The right flank of a field robot needs an outer skin that guards the battery hung below the body and takes the operator's switches. Coordinates are y rearward from midway between the axles, and z above the floor.

- It lies on a body wall that runs from y −216 to 216 and z 176 to 231. The body's ends are at y ±221, with open corners, and the deck's top is at z 233.
- M4 threads in the wall: (−205, 203.2), (−180, 203.2), (−205, 188), (−100, 188), (60, 208), (200, 208). The first four also take the screws of two 15 mm tube hoops, which lie on the skin.
- Three 12 mm switches pass through wall and skin at y 84, 111 and 138, z 208.
- A socket fixed to the wall alone, at (165, 208), has a nut 16.2 mm across its corners.
- Tyres 165 mm across turn about y ±165, z 82.5. Steered, they reach y ±52 at axle height; the rear one also rises 12 mm.
- The battery spans y ±77, z 146 to 170, and leaves sideways below z 90.
- Mudguard strips are welded along the lower edge.
- Wet soil, stones; one a year.

Stones and wet soil hit this face and strips are welded to it, so I use stainless 304, 1.5 mm thick and laser-cut flat. Down to z 176 the body wall behind it gives the stiffness. Below that the skirt hangs free for up to 78 mm, and only the strips on its sloping edges stiffen it. Even without them, a 50 N push on the lower edge would bend a piece 60 mm wide by 2.4 mm, at 173 MPa, which is under the steel's yield of 205 MPa.

The panel runs the body's full 442 mm, past the wall's ends, and so covers the open corners. Its edge runs at z 176 over the front tyre, 11 mm clear, and at z 185 over the rear one, which leaves 8 mm after the 12 mm rise. Between the tyres a skirt drops to z 98 to 108 in front of most of the battery, and the pack still passes below it. The corners are rounded, 30 mm in front and 92 mm behind, so the mudguard strips can be rolled to follow them.

Six 4.5 mm holes meet the wall's M4 threads. The switches get 12.2 mm holes and clamp both sheets. The socket's hole is 18 mm, so its nut lies inside and bears on the wall alone.

CAD program (CadQuery, mm):

```python
"""Switch panel. The right side panel. y runs rearward from midway between the axles, z up from the floor, and x inward from the panel's outer face.
The socket holds in the body wall alone, and its nut lies in the larger hole."""

import cadquery as cq

FRAME_TOP = 176
BODY_Y = 221
DECK_Z = 233
PANEL_T = 1.5
SKIRT_Z = 108
FRONT_ARCH = [(-BODY_Y, FRAME_TOP), (-105, FRAME_TOP), (-20, SKIRT_Z)]
FRONT_ARCH_R = 30
REAR_ARCH = [(BODY_Y, 185), (56, 185), (40, 98)]
REAR_ARCH_R = 92
PANEL_SCREWS = [(60, 208), (200, 208)]
HOOP_D = 15
REAR_HOOP = dict(z=188, screws=(-205, -100))
FRONT_HOOP = dict(z=REAR_HOOP["z"] + HOOP_D + 0.2, screws=(-205, -180))
SWITCHES_Y, SOCKET_Y, SWITCH_Z, SWITCH_D = (84, 111, 138), 165, 208, 12  # two main switches and the reset button, over the rear arch, and the socket behind them
CLEAR = {2: 2.4, 3: 3.4, 4: 4.5, 5: 5.5}  # clearance holes; a hole at a screw's own size is tapped

PANEL_HOLES = [*((y, hoop["z"]) for hoop in (FRONT_HOOP, REAR_HOOP) for y in hoop["screws"]), *PANEL_SCREWS]


def make_side_panel():
    front, rear = FRONT_ARCH, REAR_ARCH
    return (
        cq.Workplane("YZ")
        .polyline([*front, (rear[2][0] - 20, rear[2][1]), rear[2], rear[1], rear[0],
                   (BODY_Y, DECK_Z), (-BODY_Y, DECK_Z)])
        .close()
        .extrude(PANEL_T)
        .edges("|X").edges(cq.selectors.NearestToPointSelector((PANEL_T / 2, *front[1])))
        .fillet(FRONT_ARCH_R)
        .edges("|X").edges(cq.selectors.NearestToPointSelector((PANEL_T / 2, *rear[1])))
        .fillet(REAR_ARCH_R)
        .copyWorkplane(cq.Workplane("YZ"))
        .pushPoints(PANEL_HOLES)
        .circle(CLEAR[4] / 2)
        .cutBlind(PANEL_T)
    )


result = (
    make_side_panel()
    .copyWorkplane(cq.Workplane("YZ"))
    .pushPoints([(y, SWITCH_Z) for y in SWITCHES_Y])
    .circle((SWITCH_D + 0.2) / 2)
    .cutBlind(PANEL_T)
    .copyWorkplane(cq.Workplane("YZ"))
    .pushPoints([(SOCKET_Y, SWITCH_Z)])
    .circle(18 / 2)
    .cutBlind(PANEL_T)
)
```
